- Carries the display of a stereo viewer behind two lenses. Each eye must see only its own half, and the picture should seem 0.5 to 1 m away.
- Datum: the lenses' rear faces; eye line; middle. Depth counts backwards.
- Lenses: 38 mm, focal length 100 mm, flat at the rear and 5.5 mm thick in the middle, 62 mm apart, in barrels of 38.5 mm bore. A 2 mm thick rubber ring lies behind each and must be squeezed.
- Four pegs end at depth 14, at x ±58, 29 mm below and 25 mm above the eye line, drilled for 2.9 mm screws.
- Display: 180 g, case 122 x 74 mm, with two pictures of 1280 x 1024 pixels side by side; 2.9 mm screws at x ±68, 19 mm above and below the eye line.
- A hollow for the nose bulges in between the eyes: 20 mm radius, back to depth 15.5, up to 13 mm below the eye line.
- 30 a year.

Two cells, two tubes and two flanges in one piece would need an elaborate mould. At 30 a year I sinter it in PA12 and dye it black against stray light.

The display's face sits 83 mm behind the lenses, inside their focal length. That length counts from a plane in the glass, 5.5 / 1.5 = 3.7 mm ahead of the flat rear face, so the display is 86.7 mm away from it and the picture seems to stand 86.7 x 100 / (100 - 86.7) = about 650 mm away. A 2 mm wall down the middle parts the cells. They measure 59 x 68 mm each over their whole length. With square pixels, a picture in half of the 122 mm case is at most 61 x 49 mm: the cells clear its height, and hide at most 1 mm at either side. The outer walls are also 2 mm.

At the front, two 38 mm tubes enter the barrels and end 1.6 mm behind the lenses. They squeeze the 2 mm rings by 0.4 mm and hold the lenses without rattle.

The front plate sits on the pegs and is hollowed for the nose. The cells keep their full width up to this plate, so that the heads of the peg screws lie inside them, and a screwdriver reaches these through the open cells before the display goes on. If the cells narrowed toward the lenses, the heads would lie outside, and holes of 7 mm for the screwdriver would open slots up to 30 mm long in the sloping walls, which let stray light in. Now the walls stay closed: the ways for the 5.6 mm heads are 6.2 mm wide, cut 1.1 mm into the outer walls and leave 0.9 mm.

The model, in CadQuery:

```python
"""Light box. Two black cells between the lenses and the two halves of the display.
It is drawn where it sits in the product, tilted by 33 degrees. The brief's datum lies at x = 0, y = 11, z = -21 of the plane FACE, and depth counts against its z."""

import math
import cadquery as cq

SIDES = (-1, 1)  # left, right
RIGHT = (1, 0, 0)
CLEAR = {2.2: 2.5, 2.5: 2.9, 2.9: 3.2, 3: 3.4, 4: 4.5, 5: 5.5, 6: 6.6, 8: 9, 12: 13}  # clearance holes
PILOT = {2.2: 1.7, 2.9: 2.3}  # pilot holes of tapping screws


def sin(degrees):
    return math.sin(math.radians(degrees))


def cos(degrees):
    return math.cos(math.radians(degrees))


def tan(degrees):
    return math.tan(math.radians(degrees))


def grid(us, vs):
    return [(u, v) for u in us for v in vs]


COVER_T = 3
FACE_LEAN, EYE_HALF, LENS_D, LENS_T = 33, 31, 38, 4
FACE = cq.Plane((0, -489, 1133), RIGHT, (0, -cos(FACE_LEAN), sin(FACE_LEAN)))  # x runs right, y up and z toward the eyes
SCOOP_DEPTH = 29


def prism(x, y, width, height, radius, start, end):
    """A block with rounded upright edges, centred on x, y, between two levels."""
    return (
        cq.Workplane("XY", origin=(x, y, start))
        .rect(width, height)
        .extrude(end - start)
        .edges("|Z")
        .fillet(radius)
    )


def bosses(places, diameter, start, end):
    """Round bosses between two levels."""
    return cq.Workplane("XY", origin=(0, 0, start)).pushPoints(places).circle(diameter / 2).extrude(end - start)


NOSE_D, NOSE_TOP = 28, -8


def nose_room(grow):
    """The nose, larger by grow all round, revolved about its upright axis."""
    lean = math.degrees(math.atan2(NOSE_D / 3, 14))
    radius, top = NOSE_D / 2 + grow, NOSE_TOP + grow
    return (
        cq.Workplane("XY", origin=(0, 0, -SCOOP_DEPTH + NOSE_D / 2 - 1.5))
        .polyline([
            (0, -110),
            (radius, -110),
            (radius, NOSE_TOP - 14 + grow * tan(lean / 2)),
            (NOSE_D / 6 + grow * tan((90 - lean) / 2), top),
            (0, top),
        ])
        .close()
        .revolve(360, (0, 0, 0), (0, 1, 0))
    )


VIEWER_SCREWS = grid((-58, 58), (-18, 36))
EYES = [(-EYE_HALF, 11), (EYE_HALF, 11)]
LIGHT_BOX_FACE, BARREL_RIM = -SCOOP_DEPTH - 6, -15
CUP_T = 2
LENS_SEAT = BARREL_RIM - 2 - LENS_T
DISPLAY_FACE = -104
DISPLAY_SCREWS = grid((-68, 68), (-8, 30))

front, eye = LIGHT_BOX_FACE, EYES[0][1]
box = (
    prism(0, eye, 132, 74, 6, front - 3, front)
    .union(prism(0, eye, 148, 76, 5, DISPLAY_FACE, DISPLAY_FACE + 3))
    .union(prism(0, eye, 124, 72, 4, DISPLAY_FACE, front - 3))
    .union(bosses(DISPLAY_SCREWS, 9, DISPLAY_FACE, DISPLAY_FACE + 10))
    .cut(nose_room(CUP_T + COVER_T + 1.5))
    .union(bosses(EYES, LENS_D, front, LENS_SEAT - 1.6))
)
for s in SIDES:  # the cells are so wide that the peg screws' heads lie inside them
    box = box.cut(prism(s * 30.5, eye, 59, 68, 2, DISPLAY_FACE, front - 3))
box = (
    box.cut(bosses(EYES, LENS_D - 4, front - 4, 0))
    .cut(bosses(VIEWER_SCREWS, CLEAR[2.9], front - 3, front))
    .cut(bosses(VIEWER_SCREWS, 6.2, DISPLAY_FACE, front - 3))  # for the heads and the screwdriver; 0.9 mm of the outer walls is left
    .cut(bosses(DISPLAY_SCREWS, PILOT[2.9], DISPLAY_FACE, DISPLAY_FACE + 10))
)

result = cq.Workplane(obj=box.val().moved(FACE.location))
```
